A gripper has two small air cylinders, and this is their housing. Lengths run outwards from its mounting face; the bore axis is the centre.

- Body: 8 mm seat, 2.3 mm deep, on the axis; two M3 threads on one diagonal, 8.3 mm each way. The screws are M3 × 20 and should enter 6.5 mm.
- Piston: 13.2 mm, with a 1.5 mm O-ring on a 10.82 mm groove. Its rear bumper travels from 3 to 13 mm. At 6 bar it must draw its 5.96 mm rod in with a rated 45 N, after up to 24 N of friction.
- Rod cover: 14.95 mm across from 31 to 35.5 mm, with a 13.5 × 1 mm O-ring, held by a 15 mm DIN 472 circlip.
- Air: up to 7 bar through two M5 fittings, which face the front on both cylinders.
- Switches: 4 mm round, alongside the piston's magnet.
- A stop screw presses on the outer end with 81 N, 8 mm off the axis.
- Room: a moving carrier passes 12.8 mm above the axis.
- 1,200 a year.

Switch slots are undercut: 4.2 mm round behind a 3.2 mm mouth. Milling four of them in each of 1,200 barrels is slow, so a 6063-T6 extrusion brings them, along with the 3.6 mm screw holes. Slots take one diagonal of the 25 mm square and screws the other. The profile looks the same after half a turn, so one part serves both cylinders with its ports to the front.

Each piece is sawn, then bored and grooved in one holding. The 13.5 mm bore squeezes the piston's O-ring by about 11%. From 25.2 mm on it is 14 mm wide, so on assembly the ring passes the outer port untouched.

The ports lie at 6.5 and 28 mm. The screw heads sink to 13.5 mm, which gives the 6.5 mm of entry. A 7.94 mm pilot, 2 mm long, centres the barrel on the body. Overall length is 38 mm plus the pilot. The sloped inner flank of the circlip groove leads the cover's O-ring in.

The part in CadQuery (millimetres):

```python
"""Barrel."""

from math import sqrt
import cadquery as cq

EDGE = 0.3  # edge break and lead-in
LEAD_IN = 0.5
M5_MOUTH = 5.5
BARREL_W, BARREL_L, BARREL_R = 25, 38, 3.5
RAIL_OUT, RAIL_W, RAIL_TIP_R = 13.8, 2, 0.4  # switch rail on two opposite corners
C_SLOT_D, C_SLOT_MOUTH, C_SLOT_OUT = 4.2, 3.2, 10.8  # either side of it a 4 mm C-slot, for round cylinder switches such as SMC D-M9N
PORTS_AT = (6.5, 28)  # M5 x 0.8 pneumatic ports to ISO 16030, with 5 mm of full thread
BORE, BORE_FLOOR = 13.5, 3  # sized to give the rated force at 6 bar after friction
BORE_MOUTH, BORE_MOUTH_AT, BORE_MOUTH_L = 14, 25.2, 1  # the piston seal passes the outer port untouched, then meets its lead-in
PILOT_D = 7.94
PILOT_L = 2
BOLT_AT = 8.3
BOLT_HOLE = 3.6
BOLT_SINK = 6
BOLT_SEAT = 13.5
COVER_BORE, COVER_SEAT, CLIP_AT = 15, 31, 35.5
CLIP_GROOVE_D = 15.7
CLIP_GROOVE_W = 1.1
COVER_LEAD = 1  # the groove's inner flank slopes, and leads the cover's O-ring into its bore


def barrel_body():
    """The extruded profile: two round corners, two with a switch rail."""
    slot_y = (RAIL_W + C_SLOT_MOUTH) / 2
    rail_cut = (
        cq.Workplane("XY")
        .pushPoints([(C_SLOT_OUT, -slot_y), (C_SLOT_OUT, slot_y)])
        .circle(C_SLOT_D / 2)
        .extrude(BARREL_L)
        .pushPoints([(C_SLOT_OUT + BARREL_W / 2, -slot_y), (C_SLOT_OUT + BARREL_W / 2, slot_y)])
        .rect(BARREL_W, C_SLOT_MOUTH)
        .extrude(BARREL_L)
        .pushPoints([(RAIL_OUT + BARREL_W / 2, 0)])
        .rect(BARREL_W, BARREL_W)
        .extrude(BARREL_L)
    )
    return (
        cq.Workplane("XY")
        .box(BARREL_W, BARREL_W, BARREL_L, centered=(True, True, False))
        .edges("|Z")
        .filter(lambda e: e.Center().x * e.Center().y < 0)
        .fillet(BARREL_R)
        .cut(rail_cut.rotate((0, 0, 0), (0, 0, 1), 45))
        .cut(rail_cut.rotate((0, 0, 0), (0, 0, 1), 225))
        .edges("|Z")
        .filter(lambda e: abs(e.Center().x + e.Center().y) / sqrt(2) > C_SLOT_OUT + 1)
        .fillet(RAIL_TIP_R)
    )


r, seat, groove, pilot = BORE / 2, COVER_BORE / 2, CLIP_GROOVE_D / 2, PILOT_D / 2
spigot = cq.Workplane("XY").circle(pilot).extrude(-PILOT_L).faces("<Z").chamfer(EDGE)
bore = (
    cq.Workplane("XZ")
    .polyline([
        (0, BORE_FLOOR), (r, BORE_FLOOR), (r, BORE_MOUTH_AT - BORE_MOUTH_L), (BORE_MOUTH / 2, BORE_MOUTH_AT), (BORE_MOUTH / 2, COVER_SEAT),
        (seat, COVER_SEAT), (seat, CLIP_AT - COVER_LEAD), (groove, CLIP_AT),
        (groove, CLIP_AT + CLIP_GROOVE_W), (seat, CLIP_AT + CLIP_GROOVE_W), (seat, BARREL_L - LEAD_IN), (seat + EDGE, BARREL_L), (0, BARREL_L)])
    .close()
    .revolve(360, (0, 0), (0, 1))
)

result = (
    barrel_body()
    .union(spigot)
    .cut(bore)
    .faces(">Z")
    .workplane(origin=(0, 0, BARREL_L))
    .pushPoints([(BOLT_AT, -BOLT_AT), (-BOLT_AT, BOLT_AT)])
    .cboreHole(BOLT_HOLE, BOLT_SINK, BARREL_L - BOLT_SEAT)
    .faces("<Y")
    .workplane(origin=(0, -BARREL_W / 2, 0))
    .pushPoints([(0, at) for at in PORTS_AT])
    .cskHole(5, M5_MOUTH, 90, depth=BARREL_W / 2)
)
```
